A robotic thumb swings through 70° about one upright journal, greased and unsealed. Design that journal.

Datum: the top of the thumb's root plate, which turns with the journal.

- Root plate: aluminium, 4 mm thick, with a reamed 5 mm hole. The joint must be rigid and free of play. An M3 screw can come from below, through a washer.
- A nylon washer, 1 mm thick with an 8.4 mm hole, lies on the plate.
- Fixed hinge block: aluminium, 10 mm high, bore 8 mm, resting on the washer. It must be kept from lifting, with about 0.2 mm of free height.
- The palm overhangs the journal 12.8 mm above the datum.
- Load: 50 N sideways and a tilting moment of up to 1 N m. The thumb's tip is 85 mm out.
- It is assembled from above, through the block.
- Hands built: 100 a year.

The tilting moment governs, at the bearing and at the seat on the plate. I turn the journal in one piece from brass C360, which runs well in the aluminium bore with grease.

The running part is 7.96 mm in diameter. In the 8 mm bore, 10 mm high, that allows a tilt of 0.004 rad, or about 0.3 mm at the thumb's tip. It is 11.2 mm long: washer, block and 0.2 mm of play. A 10.5 mm flange keeps the block down. It is only 0.8 mm thick, because the palm overhangs; 0.8 mm remains.

A 5.03 mm spigot is pressed into the plate and ends 0.2 mm short of its underside, so the screw pulls the shoulder down and not the spigot. With 1 kN in the M3 screw the shoulder stays shut up to 1,000 × (3.98² + 2.5²) / (4 × 3.98) N mm, about 1.4 N m. The thread runs 10.5 mm up from the spigot's end.

CAD program (CadQuery, mm):

```python
"""Thumb bush. Its shoulder stands on Z = 0, the thumb plate's top."""

import cadquery as cq

M2, M25, M3, M4 = 2, 2.5, 3, 4
TAP_DRILL = {M2: 1.6, M25: 2.05, M3: 2.5, M4: 3.3}
PRESS = 0.03
THUMB_T = 4
BLOCK_H = 10
BLOCK_BORE = 8
BUSH_D, BUSH_L, BUSH_FLANGE_D, BUSH_FLANGE_T, BUSH_EDGE = BLOCK_BORE - 0.04, BLOCK_H + 1.2, 10.5, 0.8, 0.2  # the swing's plain bearing
SPIGOT_D, SPIGOT_L, BUSH_THREAD = 5, THUMB_T - 0.2, 10.5  # pressed into the thumb plate and drawn onto its shoulder with 1 kN, which stays shut to 1.4 N m


def turned(*profile):
    """A solid round Z, from (diameter, z) along its outline."""
    return (
        cq.Workplane("XZ")
        .polyline([(d / 2, z) for d, z in profile])
        .close()
        .revolve(360, (0, 0), (0, 1))
    )


spigot, top, thread = SPIGOT_D + PRESS, BUSH_L + BUSH_FLANGE_T, BUSH_THREAD - SPIGOT_L

result = turned((M3, -SPIGOT_L), (spigot - 2 * BUSH_EDGE, -SPIGOT_L), (spigot, BUSH_EDGE - SPIGOT_L), (spigot, 0), (BUSH_D, 0), (BUSH_D, BUSH_L),
                (BUSH_FLANGE_D, BUSH_L), (BUSH_FLANGE_D, top), (TAP_DRILL[M3], top), (TAP_DRILL[M3], thread), (M3, thread))
```
